Each front leg of a small aircraft hangs on a 12 mm pin between two equal brackets. Design that bracket. Datum is the pin's axis; x points outboard, z up.

The leg needs 34 mm between the brackets. On each side a 6061 cross tube, 32 mm in diameter, runs along x with its centre 46 mm above the pin. The tube's near side is 25 mm from the leg's mid-plane. The frame is welded, then solution treated and aged to 240 MPa.

A 16 mm square stop bar spans the gap between both brackets and is fixed to them. Its middle is at x 31, z 45, and it is tilted by 10°. The leg rests against it.

A hard landing puts about 12 kN on the pin, shared by the pair, mostly outboard. The ground comes close then, so nothing may hang more than 25 mm below the pin. Both pin holes must line up in the finished frame. Quantity: 400 a year.

Between the leg's gap and the tube's side there are 25 − 17 = 8 mm, so a flat 8 mm plate fills the space and lies directly against the tube. Laser-cut 6061 suits it: it welds to the frame, ages with it, and needs no tool.

Half of 12 kN on a 12 mm hole in 8 mm plate is 6,000 / 96 = 63 MPa in bearing. At least 11 mm of metal surrounds the hole, and the plate ends 17 mm below the pin.

The upper part runs from 17 mm inboard to 55 mm outboard. This gives 72 mm of contact along the tube against the tipping moment of a load that acts 46 mm below it. It also backs the whole end of the tilted stop bar. The lower outboard corner is cut away on a slope, since neither the bar nor the tube needs it.

The hole is reamed to 12 mm after welding and ageing, in line with the opposite plate. A plate cut at this finished size would leave nothing to ream, and the two holes would stay where welding and ageing had pulled them. The laser therefore cuts it at 10 mm, so that 1 mm all round is left to drill out and ream in line.

The part in CadQuery (millimetres):

```python
"""Front lug, drawn flat: the pin's axis is at x = y = 0, x points outboard, y is the brief's z (up), and z runs through the thickness."""

import cadquery as cq

BELLY_Z = 184
FRONT_HINGE = (110, 138)
FRONT_LUG_T = 8

edge, reach, tube = 17, 55, BELLY_Z - FRONT_HINGE[1]
corners = [  # (x, y, radius)
    (-edge, -edge, 16),
    (10, -edge, 20),
    (reach, tube - 16, 10),
    (reach, tube + 14, 3),
    (-edge, tube + 14, 3),
]

PILOT_D = 10  # as the laser cuts it; drilled out and reamed to 12 in line, after welding and ageing
thickness = FRONT_LUG_T

piece = cq.Workplane("XY").polyline([c[:2] for c in corners]).close().extrude(thickness)
for x, y, radius in corners:
    piece = piece.edges("|Z").edges(cq.selectors.NearestToPointSelector((x, y, thickness / 2))).fillet(radius)

result = piece.faces(">Z").workplane(origin=(0, 0, 0)).hole(PILOT_D)
```
